This hub joins a robot's wrist body to its pitch bearing and carries a 15 mm cross shaft through its middle. Zero is the body's face: 98 mm across, 83 mm bore, six M3 threads on a 90.5 mm circle at 50, 105, 155, 205, 255 and 310°. Outward, the fixed housing starts at 7 mm with a 5 mm wide lip seal for a 45 mm shaft. The bearing's inner ring (25 bore, 50 outside, 10 wide) starts at 14 and is clamped by eight M4 screws on a 35 mm circle, from 0°. The same screws hold the J5 ring gear, which turns the hub; its 25 mm bore runs from 24.5 to 27.9.

The shaft runs in two 15 x 21 x 12 needle bearings. Its gear's back, at -5.5, pushes outward through a 25 x 42 axial bearing stack 3.5 thick; at the far end a 1.5 mm washer and a gear hub at 28.6 hold it. Peaks are 75 N m about the axis and 90 N m of tilt. Gear oil inside, washing outside; 400 a year.

The needle bearings' cups are pressed in, and at the outer end only 2 mm of wall is left between a 20.96 mm seat and the 24.98 mm bearing spigot. I use C45 steel, which grips a cup at that wall and expands with the bearings. All the seats share one axis, so the hub is turned, then drilled and tapped.

An 82.96 mm spigot, 2 mm deep, centres it in the body. Its end face lies at -2, just where the axial stack needs it, and a 24.9 mm nose centres the washers.

The disc is 98 across and 6 thick, which leaves 1 mm to the housing. The M3 heads are sunk into it. At 75 N m each screw's share is 276 N at the joint, or 1.8 kN of clamp at a friction of 0.15.

A 45 mm neck carries the seal on a wear sleeve and ends as the bearing's shoulder. With 90 N m of tilt it sees about 11 MPa at the M4 threads. The outer end stops at 27, so the washer keeps 0.1 of play.

The model, in CadQuery:

```python
"""J5 hub. Joins the wrist body to the J5 bearing, and carries the cross shaft of J6. z points outward; the body's face, the brief's zero, lies at z = 47"""

import math
import cadquery as cq

SLIP = 0.04
WIDE_SLIP = 0.1
PITCH = {4: 0.7}
CLEAR = {3: 3.4}
SINK = {3: 6}
DRILL_POINT = 140
BEARINGS = {"HK1512": (15, 21, 12), "AXK2542": (25, 42, 2)}
WRIST_IN = 54
J5_RING_AT = 61
BODY_SEAT = 47
BODY_R = 49
BEVEL_ROOM = 83
J5_HUB_D = 45
J5_HUB_CIRCLE = 90.5
CROSS_D = 15

# The crossed-roller ring
RING_BORE, RING_WIDE = 25, 10
RING_THREAD, RING_CIRCLE, RING_COUNT = 4, 35, 8


def polar(r, angle):
    return r * math.cos(math.radians(angle)), r * math.sin(math.radians(angle))


HUB_ANGLES = [50, 105, 155, 205, 255, 310]
HUB_SEAT = BODY_SEAT + 2.7
J5_RING_TOP = J5_RING_AT + RING_WIDE
HUB_FACE, HUB_END = BODY_SEAT - 2, J5_RING_TOP + 3
HUB_TOP = WRIST_IN - 1
THRUST_BORE = BEARINGS["AXK2542"][0]
HUB_NOSE, CROSS_CUP = HUB_FACE - 3, BEARINGS["HK1512"][2]  # the nose centres the axial needles' cage
CHAMFER = 0.3

nose_r = (THRUST_BORE - WIDE_SLIP) / 2
spigot_r = (BEVEL_ROOM - SLIP) / 2
boss_r = J5_HUB_D / 2
ring_r = (RING_BORE - SLIP / 2) / 2
cup_r = (BEARINGS["HK1512"][1] - 0.04) / 2  # the bore that grips the needle bearing's drawn cup: R7, at its tight end
cross_r = (CROSS_D + 2) / 2
low_cup, high_cup = HUB_NOSE + CROSS_CUP, HUB_END - CROSS_CUP

# The (radius, z) outline of the turned piece, with its square outside corners chamfered
half_section = [
    (nose_r - CHAMFER, HUB_NOSE), (nose_r, HUB_NOSE + CHAMFER),
    (nose_r, HUB_FACE),
    (spigot_r - CHAMFER, HUB_FACE), (spigot_r, HUB_FACE + CHAMFER),
    (spigot_r, BODY_SEAT),
    (BODY_R - CHAMFER, BODY_SEAT), (BODY_R, BODY_SEAT + CHAMFER),
    (BODY_R, HUB_TOP - CHAMFER), (BODY_R - CHAMFER, HUB_TOP),
    (boss_r, HUB_TOP),
    (boss_r, J5_RING_AT - CHAMFER), (boss_r - CHAMFER, J5_RING_AT),
    (ring_r, J5_RING_AT),
    (ring_r, HUB_END - CHAMFER), (ring_r - CHAMFER, HUB_END),
    (cup_r + CHAMFER, HUB_END), (cup_r, HUB_END - CHAMFER),
    (cup_r, high_cup),
    (cross_r + CHAMFER, high_cup), (cross_r, high_cup - CHAMFER),
    (cross_r, low_cup + CHAMFER), (cross_r + CHAMFER, low_cup),
    (cup_r, low_cup),
    (cup_r, HUB_NOSE + CHAMFER), (cup_r + CHAMFER, HUB_NOSE),
]
blank = cq.Workplane("XZ").polyline(half_section).close().revolve(360, (0, 0), (0, 1))

# screws
hub = (
    blank.copyWorkplane(cq.Workplane("XY", origin=(0, 0, HUB_TOP)))
    .pushPoints([polar(J5_HUB_CIRCLE / 2, a) for a in HUB_ANGLES])
    .cboreHole(CLEAR[3], SINK[3], HUB_TOP - HUB_SEAT)
)

# J5 ring gear: threads, with the tap drill's hole under them
pitch, thread_depth = PITCH[RING_THREAD], 8.2
core_r = (RING_THREAD - pitch) / 2
core_depth = thread_depth + 3 * pitch
point = core_r / math.tan(math.radians(DRILL_POINT / 2))
tap = (
    cq.Workplane("XZ")
    .polyline([
        (0, 0.2), (RING_THREAD / 2, 0.2), (RING_THREAD / 2, -thread_depth),
        (core_r, -thread_depth), (core_r, -core_depth), (0, -core_depth - point),
    ])
    .close()
    .revolve(360, (0, 0), (0, 1))
    .val()
)
result = (
    hub.copyWorkplane(cq.Workplane("XY", origin=(0, 0, J5_RING_AT)))
    .polarArray(RING_CIRCLE / 2, 0, 360, RING_COUNT)
    .cutEach(lambda loc: tap.moved(loc), True)
)
```
